The left column of a bench machine is an open channel full of cables, 90 mm deep and 461 mm high. It needs a lid, and an air-control box of about 1.5 kg hangs on the outside of that lid.

Datum: the column's middle, y rearwards, z up from its foot. M3 threads in the column are at y ±40, z 20, 150, 280 and 440. The upper four also hold the box, whose screws pass through its 1.5 mm back and your lid.

A 3 mm valve lead crosses from column to box at y −14, z 385. It runs in a rubber grommet made for a 12 mm hole and a panel 3 mm thick in all. Two belt-tension screws inside the column, at y −28, z 403 and 419, must be reached with a 3 mm ball-end key from inside the box.

200 a year, indoors.

The grommet settles the thickness. It wants 3 mm of panel, and the box's back already gives 1.5 mm, so the lid is 1.52 mm sheet. That is ample for a box of 15 N, because the four shared screws carry the weight straight into the column.

The lid is 5052-H32, cut flat by laser to the column's own 90 × 461 mm, with 1 mm corners. All its openings come from the same cut:

- eight 3.4 mm holes for the M3 screws;
- a 12 mm hole for the grommet at y −14, z 385;
- one window for the key, 16 × 26 mm with 4 mm corners, centred at y −24, z 411.

The window serves both tension screws. It reaches 5 mm beyond their centres above and below, and 4 mm in front, so a 3 mm key has room to tilt. The box hides it in normal use, and no separate door is needed.

The part in OpenSCAD (millimetres):

```openscad
// Column cover left.

$fn = 96;

// Two places, one on each side of a middle.
function pm(half, middle = 0) = [middle - half, middle + half];

SHEET = 1.52;
CLEAR_3 = 3.4;
COLUMN_D = 90;
COLUMN_H = 461;
COLUMN_COVER_SCREWS = [pm(40), [20, 150, 280, 440]];
VALVE_LEAD_AT = [-14, 385];
KEY_WINDOW = [-24, 411, 16, 26];

module along_x(start, end) {
    translate([start, 0, 0])
        rotate([90, 0, 90])
            linear_extrude(end - start)
                children();
}

module rounded(x, y, w, h, r) {
    translate([x, y])
        offset(r)
            square([w - 2 * r, h - 2 * r], center = true);
}

module column_cover_right() {
    difference() {
        rounded(0, COLUMN_H / 2, COLUMN_D, COLUMN_H, 1);
        for (y = COLUMN_COVER_SCREWS[0], z = COLUMN_COVER_SCREWS[1])
            translate([y, z])
                circle(d = CLEAR_3);
    }
}

along_x(-SHEET, 0)
    difference() {
        column_cover_right();
        translate(VALVE_LEAD_AT)
            circle(d = 12);
        // a ball-end key tightens the X belt from inside the air box
        rounded(KEY_WINDOW[0], KEY_WINDOW[1], KEY_WINDOW[2], KEY_WINDOW[3], 4);
    }
```
